Design the end plate for the tail of a robot's sliding ram. It has two jobs: hold the belt's tension, and stop the ram from running off its guides.

The ram is a hollow profile, 160 mm wide and 100 mm high, with 12 mm side walls. Take the middle of its underside as datum. Its end has six M6 threads, 74 mm to each side at heights of 12, 50 and 88 mm. Inside, a fork with the belt's idler is drawn toward the plate by two M6 screws, 10 mm each side of the middle at a height of 17.9 mm. Their heads bear on your plate. Together they pull with up to 2.8 kN.

Two guide rails end flush with the ram and hang 17.5 mm below it. The blocks on them occupy the space from 5 to 30 mm below the ram. 30 a year, in oily air.

The belt bends this plate toward the ram, so thickness comes first. Suppose only the side walls support it, 136 mm apart. Each screw then gives 1,400 N x 58 mm = 81 N m. At 15 mm thick, with a screw hole taken out of the section, that is 81,200/(111.4 x 15²/6) = 19 MPa. This is low for 6061, and the plate hardly yields as the belt is tensioned.

The outline follows the ram's width and top, but goes 18 mm below its underside. There it covers the rail ends and stands in the blocks' way, so the ram can't leave its guides.

All eight holes are plain 6.6 mm: six for the end screws, two for the tensioning screws, whose threads are in the fork. One drill makes them all from one side.

The plate is milled from stock plate with 3 mm corner radii, then anodised.

CAD program (build123d, mm):

```python
"""Tail plate."""

from build123d import *

CLEAR = {3: 3.4, 4: 4.5, 5: 5.5, 6: 6.6, 8: 9.0, 10: 11.0, 12: 13.5, 16: 17.5}  # ISO 273, medium
GUIDES = {  # ISO 12090 ball guides
    25: dict(rail_w=23, rail_h=22, screw=6, bolt_hole=7, seat=13, block_w=48, block_h=40, block_l=84, steel_l=58, holes=(35, 35), thread=8),
    20: dict(rail_w=20, rail_h=17.5, screw=5, bolt_hole=6, seat=9, block_w=44, block_h=30, block_l=77.5, steel_l=50.5, holes=(32, 36), thread=6),
}


def grid(us, vs):
    return [(u, v) for u in us for v in vs]


def pair(gap, middle=0):
    return (middle - gap / 2, middle + gap / 2)


KICK = dict(teeth=20, r=30.9, belt=25, span=910, idler=31, bearing="6001")
RAM_W = 160
RAM_H = 100
RAM_SIDE = 12
RAM_END_HOLES = grid(pair(RAM_W - RAM_SIDE), (12, 50, 88))
TAIL_T = 15
END_DROP = 18
KICK_ANCHOR_H = 17
KICK_PULLEY_Z = KICK_ANCHOR_H + KICK["r"] - GUIDES[20]["block_h"]
FORK_JACKS = pair(20)
CUT = Mode.SUBTRACT


def way(side):
    return Vector(*[float(side[0] + "1") * (axis == side[1]) for axis in "xyz"])


def point(side, level, spot):
    coordinates = list(spot)
    coordinates.insert("xyz".index(side[-1]), level)
    return Vector(*coordinates)


def sites(side, level, spots, origin=Vector(), x=None):
    """A location at each spot, its z looking out of the face."""
    x = x or ("+y" if side[1] == "x" else "+x")
    return [Location(Plane(origin + point(side, level, spot), way(x), way(side))) for spot in spots]


def outline(*corners):
    """A sketch through corners (u, v) or (u, v, radius)."""
    with BuildSketch(mode=Mode.PRIVATE) as shape:
        Polygon(*[corner[:2] for corner in corners], align=None)
        for u, v, radius in (corner for corner in corners if len(corner) == 3):
            fillet(shape.vertices().sort_by_distance((u, v, 0))[0], radius)
    return shape.sketch


def panel(us, vs, radius=0):
    """A rectangular sketch between two values of u and two of v."""
    with BuildSketch(mode=Mode.PRIVATE) as shape:
        with Locations((sum(us) / 2, sum(vs) / 2)):
            Rectangle(abs(us[1] - us[0]), abs(vs[1] - vs[0]))
        if radius:
            fillet(shape.vertices(), radius)
    return shape.sketch


def prism(axis, span, sketch, mode=Mode.ADD):
    """Extrudes a sketch between two levels of an axis."""
    plane = {"x": Plane.YZ, "y": Plane.XZ, "z": Plane.XY}[axis]
    extrude(Pos(point(axis, min(span), (0, 0))) * (plane * sketch), max(span) - min(span), dir=way("+" + axis), mode=mode)


def turned(*corners, mode=Mode.ADD):
    """Revolves corners (radius, z) about z."""
    return revolve(Plane.XZ * outline(*corners), Axis.Z, mode=mode)


def sink(side, level, spots, *steps):
    """Holes whose wall runs through steps (diameter, depth)."""
    with BuildPart(mode=Mode.PRIVATE) as tool:
        turned((0, 0), *[(d / 2, -depth) for d, depth in steps], *[(0, -steps[-1][1])] * bool(steps[-1][0]))
    with Locations(*sites(side, level, spots)):
        add(tool.part, mode=CUT)


def drill(side, level, spots, d, depth):
    sink(side, level, spots, (d, 0), (d, depth))


with BuildPart() as piece:
    prism("x", (0, TAIL_T), panel(pair(RAM_W), (-END_DROP, RAM_H), 3))
    drill("+x", TAIL_T, RAM_END_HOLES + grid(FORK_JACKS, (KICK_PULLEY_Z,)), CLEAR[6], TAIL_T)

result = piece.part
```
